- Closes the base of a servo case and clamps its cable.
- Datum: case centre, joint plane z = 0, z up. No more than 4 mm of depth below the joint.
- Mates with a metal band, 39 x 20 mm outside, with a recess 36.6 x 17.6 mm and 1.1 mm deep in its lower face.
- Four screws from below at x ±17.2, y ±7.7: 2 mm shank, head 3.5 x 0.8 mm. The heads must not stand out of the base.
- Motor, upright at x -10: body 17 mm across down to z 0.2 and 16 mm across down to z -0.6; end cap 5 mm across reaches z -1.6; two solder tags at x -8, y ±4.5 reach z -1.8.
- Circuit board: underside at z 0.3, 0.8 mm thick, 17.2 mm wide, +x end at x 17.2. Both long edges are notched from x 13 to that end, in to y ±7.8, to clear locating tabs. A foam pad, 3.1 mm thick when free, must push it up, squeezed by about a quarter.
- Cable relief at the +x end: rubber neck 6 mm wide and 3.4 mm high, to be squeezed to 3 mm under a band edge at z 1; flange 8 x 0.8 mm behind the wall.
- Dust and splashes. 20,000 pieces a year.

This is a shallow tray with little load beyond the screws' clamping, so it is moulded in PA6-GF30 with a 1 mm base. The tray floor lies at z -2. That clears the motor's end cap by 0.4 mm and its tags by 0.2 mm, squeezes the pad from 3.1 to 2.3 mm, and leaves exactly 3 mm for the rubber neck.

The corners are stepped up by 1 mm outside, so the 0.8 mm screw heads sit inside the base. Above each step the floor rises to keep 1.2 mm of plastic. A solid boss there carries the clamp force out to the band's rim.

Short tabs stand 0.9 mm above the joint and enter the band's recess with 0.05 mm of play. A 6 mm notch lets the cable neck through, and its flange bears on the inside of the wall, so a pull on the lead does not reach the solder. The outside has 2° of draft.

Against splashes a bare rim would fall short: water can creep in between it and the band, and past the 2 mm screws in their 2.2 mm holes. So the rim, the notch and the four screw seats get a bead of silicone-free MS-polymer sealant, about 0.5 mm thick, as the cover is screwed on. The screws are driven home while it is wet. It then squeezes out until the rim bears on the band and the heads on their seats, and the heights above still hold. Silicone will not do, as its vapour fouls the brushes of the motor inside. Once cured, the sealant has to be cut to open the case, so the servo is set and tested before the cover goes on.

CAD program (build123d, mm):

```python
"""Bottom cover. Here z = 0 is the underside of the base and the joint plane is z = 3, so heights are 3 more than in the brief."""

import math
from functools import cache
from build123d import *

LENGTH = 39
WIDTH = 20
CORNER_R = 1.4
WALL = 1.2
LEAD_IN = 0.3
ROOT_R = 0.4  # inside corners of the mouldings
BAND_Z = 3  # the joint: sealed with MS polymer, screwed down wet until the rim bears on the band
SCREW_X, SCREW_Y = 17.2, 7.7
SCREW_HOLE = 2.2
SCREW_BOSS_D = 3.8
TAB_T, TAB_H, TAB_PLAY = 0.8, 0.9, 0.05  # tabs that locate each layer in the next
CORNERS = [(sx * SCREW_X, sy * SCREW_Y) for sx in (1, -1) for sy in (1, -1)]
BASE_T, BASE_DRAFT, BASE_EDGE = 1, 2, 0.3
RECESS_X, RECESS_Z = 15.2, 1  # corner recesses for the screw heads
NECK_W = 6
FLANGE_W = 8
FLANGE_T = 0.8


def outline(inset, z):
    """The case's plan at height z, drawn in by inset."""
    with BuildSketch(Plane.XY.offset(z)) as plan:
        RectangleRounded(LENGTH - 2 * inset, WIDTH - 2 * inset, max(CORNER_R - inset, 0.9))
    return plan.sketch


def discs(d, z, places):
    with BuildSketch(Plane.XY.offset(z)) as plan:
        with Locations(*places):
            Circle(d / 2)
    return plan.sketch


def pads(length, width, z, places):
    with BuildSketch(Plane.XY.offset(z)) as plan:
        with Locations(*places):
            Rectangle(length, width)
    return plan.sketch


def corner_blocks(reach, z):
    """The four corners round the case screws, reaching so far inward from each screw."""
    with BuildSketch(Plane.XY.offset(z)) as plan:
        with Locations(*[(x + math.copysign(reach, x), y + math.copysign(reach, y)) for x, y in CORNERS]):
            RectangleRounded(4 * reach, 4 * reach, reach)
    return plan.sketch


def locating_tabs(sides, ends, z, height, wall=WALL):
    """Tabs just inside the next layer's wall, with a lead-in. sides: (x, length) on both long walls; ends: (end, y, length)."""
    inset = wall + TAB_PLAY + TAB_T / 2
    with BuildPart() as tabs:
        with BuildSketch(Plane.XY.offset(z)):
            for x, length in sides:
                with Locations((x, WIDTH / 2 - inset), (x, inset - WIDTH / 2)):
                    Rectangle(length, TAB_T)
            for end, y, length in ends:
                with Locations((end * (LENGTH / 2 - inset), y)):
                    Rectangle(TAB_T, length)
        extrude(amount=height)
        tips = tabs.edges().group_by(Axis.Z)[-1 if height > 0 else 0]
        outer = [e for e in tips if min(LENGTH / 2 - abs(e.center().X), WIDTH / 2 - abs(e.center().Y)) < inset - TAB_T / 4]
        chamfer(outer, LEAD_IN)
    return tabs.part


def bottom_skin():
    with BuildPart() as skin:
        extrude(outline(0, BAND_Z), amount=-BAND_Z, taper=BASE_DRAFT)
        chamfer(skin.edges().group_by(Axis.Z)[0], BASE_EDGE)
        extrude(corner_blocks(SCREW_X - RECESS_X, 0), amount=RECESS_Z, mode=Mode.SUBTRACT)
    return skin.part


@cache
def make_bottom_cover():
    shelf = RECESS_Z + WALL
    with BuildPart() as bottom:
        add(bottom_skin())
        # tray with a shelf and boss at each screw, tabs and the notch for the lead
        with BuildPart(mode=Mode.SUBTRACT) as tray:
            extrude(outline(WALL + 0.1, BASE_T), amount=BAND_Z - BASE_T)
            extrude(corner_blocks(SCREW_X - RECESS_X + BASE_T, BASE_T), amount=shelf - BASE_T, mode=Mode.SUBTRACT)
            extrude(corner_blocks(SCREW_BOSS_D / 2, shelf), amount=BAND_Z - shelf, mode=Mode.SUBTRACT)
            fillet(tray.edges().group_by(Axis.Z)[0], ROOT_R)
        add(locating_tabs([(14.6, 2), (-14.6, 2)], [(end, y, 1.6) for end in (1, -1) for y in (5.3, -5.3)], RECESS_Z, BAND_Z + TAB_H - RECESS_Z))
        extrude(pads(4 * WALL, NECK_W, BASE_T, [(LENGTH / 2, 0)]), amount=BAND_Z, mode=Mode.SUBTRACT)
        extrude(pads(FLANGE_T, FLANGE_W + 0.2, BASE_T, [(LENGTH / 2 - WALL - 0.1 - FLANGE_T / 2, 0)]), amount=ROOT_R, mode=Mode.SUBTRACT)
        extrude(discs(SCREW_HOLE, 0, CORNERS), amount=BAND_Z, mode=Mode.SUBTRACT)
    return bottom.part


result = make_bottom_cover()
```
